Six screws hold a thin steel gear cup to its output hub. This disc spreads their pressure inside the cup. Heights are from the cup's inner floor, negative toward the open mouth.

- Cup: 28 mm bore. Its base is 1 mm thick out to 17 mm diameter, and a flexing 0.2 mm beyond; that edge must not be cut into.
- Screws: M3 × 8, heads 5.5 mm across, on a 12.5 mm circle from 30 degrees. The hub's threads begin at +2.5 mm, and at least 3 mm of screw must engage.
- Two 2 mm dowels on a 13.5 mm circle, at 0 and 180 degrees, end at −1 mm. They must not fall out into the cup.
- A 5 mm motor shaft may reach −1.5 mm and turn up to 0.2 mm off the axis.
- Torque through the joint: 6 N m, by friction.
- Greased inside; 1,500 a year.

The edge matters most here, because the cup's diaphragm flexes over it. The disc is 18 mm across with a 0.5 mm radius toward the cup, so its flat ends at 17 mm, where the thick base ends too. Past that the thin wall meets a curve and no corner.

The same 18 mm just reaches the outside of the screw heads: 12.5 + 5.5. A thickness of 2 mm leaves 8 − 2 − 2.5 = 3.5 mm of each screw in the hub.

The dowel holes are blind, 1.2 mm deep and 2.05 mm wide. They take the 1 mm of pin and shut it in. A 6 mm centre hole lets the longest shaft enter by 0.5 mm, with 0.5 mm of room all round.

It is turned and drilled from C45 while a stub holds the blank; the stub is faced off and the disc zinc plated.

CAD program (build123d, mm):

```python
"""Clamp disc; z = 0 is the face under the screw heads, and the cup's inner floor lies at z = 2."""

import math
from build123d import *

EDGE = 0.2  # broken edges
DOWEL_SLIP_D = 2.05
CUP_PCD, CUP_SCREWS, CUP_SCREW_ANGLE = 12.5, 6, 30
CUP_HOLE_D = 3.2
CUP_DOWEL_PCD = 13.5
DISC_D, DISC_H, DISC_R, DISC_PIN_DEPTH = 18, 2, 0.5, 1.2
DISC_BORE = 6  # the longest motor shaft ends 0.5 inside it
UP = (Align.CENTER, Align.CENTER, Align.MIN)


def polar(d, angle):
    """The point at that angle on a circle of diameter d."""
    return d / 2 * math.cos(math.radians(angle)), d / 2 * math.sin(math.radians(angle))


def circle_of(d, count, start=0):
    return [polar(d, start + k * 360 / count) for k in range(count)]


CUP_PATTERN = circle_of(CUP_PCD, CUP_SCREWS, CUP_SCREW_ANGLE)
CUP_DOWELS = circle_of(CUP_DOWEL_PCD, 2)


def rims(part, *corners):
    """The round edges about the axis at these (diameter, z) corners."""
    return [e for e in part.edges().filter_by(GeomType.CIRCLE) for d, z in corners
            if abs(e.radius - d / 2) < 1e-4 and (e.arc_center - Vector(0, 0, z)).length < 1e-4]


def at(points, z):
    return [(x, y, z) for x, y in points]


with BuildPart() as disc:
    Cylinder(DISC_D / 2, DISC_H, align=UP)
    fillet(rims(disc, (DISC_D, DISC_H)), DISC_R)  # the diaphragm flexes over this edge
    chamfer(rims(disc, (DISC_D, 0)), EDGE)
    Hole(DISC_BORE / 2)
    with Locations(at(CUP_PATTERN, DISC_H)):
        Hole(CUP_HOLE_D / 2)
    with Locations(at(CUP_DOWELS, DISC_H)):
        Hole(DOWEL_SLIP_D / 2, DISC_PIN_DEPTH)

result = disc.part
```
